- Job: move air through a 60 mm cooling fan at 8,400 rpm, without a break for five years. About 10 l/s is wanted against the fins behind it.
- Drive: glued to a motor's steel cup, 30 mm outside, which turns anticlockwise seen from the fan's inlet. Taking the fan's outlet face as zero, the cup reaches from 7 to 21 mm. Its end is 1 mm thick, with three 2.5 mm holes on a 16 mm circle.
- Housing: throat radius 28.65 mm at height 8.5, widening to 28.8 at 20.5. The struts end at 4.5 mm and the motor's board at 5.5 mm. The inlet face is at 25 mm.
- Each fan is balanced after assembly by adding putty, which needs somewhere to sit.
- Air at 35 °C; the plastic must be V-0.
- Yearly need: 50,000.

Running true matters most at this speed. The hub is 33 mm across and fits over the cup. Its last 3 mm have neither play nor draft and centre it; the rest has a small gap for glue. Three pegs of 2.2 mm enter the cup's holes, so the drive does not hang on glue alone.

Seven blades reach a radius of about 27.9 mm, 0.8 mm or more from the throat. Each spans 44° of the 51.4° available, so no blade covers the next along the axis and a plain two-part mould releases them. Measured along the axis, they are up to 2 mm thick at the root and 1.4 at the tip.

PBT-GF30 V0 is stiff and hardly loaded: the pull at a blade's root is about 1,530 x 880² x (0.0279² - 0.0165²) / 2 = 0.3 MPa.

Fourteen pockets, 1.1 mm deep in the front face, take the balancing putty.

The model, in FreeCAD:

```python
"""Impeller."""

import FreeCAD as App
import Part
from FreeCAD import Vector
from math import radians, tan

draft = 0.75
cup_d = 30
cup_z = (7, 21)
glue_gap = 0.05
peg_circle = 16
peg_d = 2.2
peg_h = 0.8
hub_d, hub_z, hub_r = 33, (7.5, 23.2), 0.6
land_h = 3  # without play or draft, it centres the hub on the cup
pocket_count, pocket_circle, pocket_size = 14, 27.6, (2.2, 4.4, 1.1)  # take putty when the built fan is balanced
blade_count, blade_tip, blade_span, blade_sweep = 7, 28, 44, 12
blade_z, blade_root_h, blade_tip_h, blade_camber = (9, 20.6), 2, 1.4, 0.25
blade_foil = (0.65, 0.9, 1, 1, 0.75)  # share of that thickness, from the trailing edge to the leading one

origin, z_axis = Vector(0, 0, 0), Vector(0, 0, 1)


def turned(points):
    """Revolves a profile of (r, z) about z."""
    profile = Part.makePolygon([Vector(x, 0, z) for x, z in points + points[:1]])
    return Part.Face(profile).revolve(origin, z_axis, 360)


def lean(height, angle=draft):
    return height * tan(radians(angle))


def blade_loft(inner, outer, low):
    """A loft along one blade between two radii: the blade itself, or with low all that lies under its middle."""
    sections = []
    for s, share in zip((0, 0.25, 0.5, 0.75, 1), blade_foil):
        z = blade_z[0] + (blade_z[1] - blade_z[0]) * (s + blade_camber * s * (1 - s))
        at = App.Placement(origin, App.Rotation(z_axis, blade_span * s)) * App.Placement(
            Vector(hub_d / 2, 0, 0), App.Rotation(z_axis, blade_sweep)
        )
        a, b, root, tip = inner - hub_d / 2, outer - hub_d / 2, share * blade_root_h / 2, share * blade_tip_h / 2
        if low:
            points = [(a, low), (b, low), (b, z), (a, z)]
        else:
            points = [(a, z - root), (b, z - tip), (b, z + tip), (a, z + root)]
        sections.append(Part.makePolygon([at.multVec(Vector(x, 0, h)) for x, h in points + points[:1]]))
    return Part.makeLoft(sections, True, False, False, 8)


def impeller_room():
    """The seat of the rotor cup."""
    r, land = cup_d / 2, cup_z[1] - land_h
    return turned([(0, hub_z[0]), (r + glue_gap + lean(land - hub_z[0]), hub_z[0]), (r + glue_gap, land - 0.5), (r, land), (r, cup_z[1]), (0, cup_z[1])])


rear, front = hub_z
r, slope = hub_d / 2, lean(front - rear, 1)
# under each blade the hub's draft runs the other way
step = turned([(0, rear), (r + 0.1, rear), (r + 0.1 + slope, front), (0, front)])

part = turned([(0, rear), (r, rear), (r - slope, front), (0, front)])
part = part.makeFillet(hub_r, [e for e in part.Edges if e.BoundBox.ZMin > front - 0.01])
blade = blade_loft(r - 0.7, blade_tip, 0)
foot = blade_loft(r - 0.5, blade_tip, rear - 1).common(step)
for tool in (blade, foot):
    for i in range(blade_count):
        part = part.fuse(tool.rotated(origin, z_axis, i * 360 / blade_count))
part = part.cut(impeller_room())

peg = Part.makeCylinder(peg_d / 2, peg_h, Vector(peg_circle / 2, 0, cup_z[1] - peg_h))
pegs = [peg.rotated(origin, z_axis, i * 360 / 3) for i in range(3)]

length, width, depth = pocket_size
pocket = Part.makeBox(length, width, depth, Vector(pocket_circle / 2 - length / 2, -width / 2, front - depth))
pocket = pocket.makeFillet(0.5, [e for e in pocket.Edges if e.BoundBox.ZLength > depth / 2])
pockets = [pocket.rotated(origin, z_axis, i * 360 / pocket_count) for i in range(pocket_count)]

result = part.multiFuse(pegs).cut(Part.makeCompound(pockets)).removeSplitter()
Part.show(result)
```
